Wanted: the gear that sits directly on a hobby servo and swings a robot's flippers. Distances count along the output from the foot of its spline.

The spline has 25 teeth, is 5.9 mm across the tips and 5.4 mm at the roots, and ends at 3.4 mm. In its end is an M3 thread for a button-head screw with a 7 mm washer. The servo's collar stops 0.4 mm below the datum.

The mating gear has 20 teeth, module 1 and 20 degree pressure angle. It lies from 0 to 5.5 mm, 20.5 mm away on a parallel axis. It carries a small timing hole behind one tooth, which must point to ours when the flippers are raised. The servo stalls at 1.76 N m and reverses often. One per robot makes 3,000 a year.

With 20 teeth opposite and 20.5 mm between centres, this gear gets 21 teeth of module 1. The stall torque gives 1.76 / 0.0105 = 168 N at the teeth. Over the full 5.5 mm of face that is about 93 MPa, fit for brass C360.

The bore is broached to the servo's 25-tooth spline with 0.02 mm of play. It uses all 3.4 mm of the spline, where the flanks see 1.76 / 0.0028 = 630 N on some 21 mm², or 30 MPa.

Above the spline a 7.5 mm well takes the washer and the screw's head, so the gear needs no hub and the screw ends nearly flush. The blank is turned and broached first, then hobbed.

A 1.5 mm hole lies behind a tooth gap, at 7.5 mm from the axis. The other gear's marked tooth belongs in that gap, so the fitter sees the right mesh at once.

CAD program (build123d, mm):

```python
"""Servo gear. Sits on the servo's spline under the horn screw"""

import math
from build123d import *

SPLINE_D, SPLINE_ROOT_D, SPLINE_TEETH, SPLINE_L, SPLINE_PLAY = 5.9, 5.4, 25, 3.4, 0.02  # 25-tooth servo spline
MODULE = 1
SERVO_TEETH = 21
GEAR_W = 5.5
BACKLASH = 0.1
PRESSURE_ANGLE = 20
GEAR_WELL_D = 7.5
TIMING_D, TIMING_INSET = 1.5, 3  # a hole in each gear; they face each other with the flippers raised
UP = (Align.CENTER, Align.CENTER, Align.MIN)
SIDES = (-1, 1)  # right, left


def polar(radius, angle):
    return radius * math.cos(math.radians(angle)), radius * math.sin(math.radians(angle))


def gear_outline(teeth):
    """Involute teeth, the first on +x."""
    pitch, step = MODULE * teeth / 2, 360 / teeth
    base, tip, root = pitch * math.cos(math.radians(PRESSURE_ANGLE)), pitch + MODULE, pitch - 1.25 * MODULE
    involute = lambda r: math.tan(math.acos(base / r)) - math.acos(base / r)
    half = lambda r: math.degrees((math.pi * MODULE / 2 - BACKLASH) / (2 * pitch) + involute(pitch) - involute(r))
    with BuildSketch() as outline:
        with BuildLine():
            for a in (step * k for k in range(teeth)):
                for side in SIDES:
                    ThreePointArc(*[polar(r, a + side * half(r)) for r in (base, pitch, tip)])
                ThreePointArc(polar(tip, a - half(tip)), polar(tip, a), polar(tip, a + half(tip)))
                ThreePointArc(polar(base, a + half(base)), polar(root, a + step / 2), polar(base, a + step - half(base)))
        make_face()
    return outline.sketch


SERVO_TIMING = polar(MODULE * SERVO_TEETH / 2 - TIMING_INSET, 180 / SERVO_TEETH)  # behind its gap


def spline_outline(play=0):
    step = 360 / SPLINE_TEETH
    corners = ((SPLINE_D, -0.12), (SPLINE_D, 0.12), (SPLINE_ROOT_D, 0.38), (SPLINE_ROOT_D, 0.62))
    return [polar(d / 2 + play, (k + part) * step) for k in range(SPLINE_TEETH) for d, part in corners]


teeth = gear_outline(SERVO_TEETH)
with BuildPart() as gear:
    extrude(teeth, amount=GEAR_W, dir=(0, 0, 1))
    with BuildSketch():
        Polygon(*spline_outline(SPLINE_PLAY), align=None)
        with Locations(SERVO_TIMING):
            Circle(TIMING_D / 2)
    extrude(amount=GEAR_W, mode=Mode.SUBTRACT)
    with Locations((0, 0, SPLINE_L)):
        Cylinder(GEAR_WELL_D / 2, GEAR_W, align=UP, mode=Mode.SUBTRACT)

result = gear.part
```
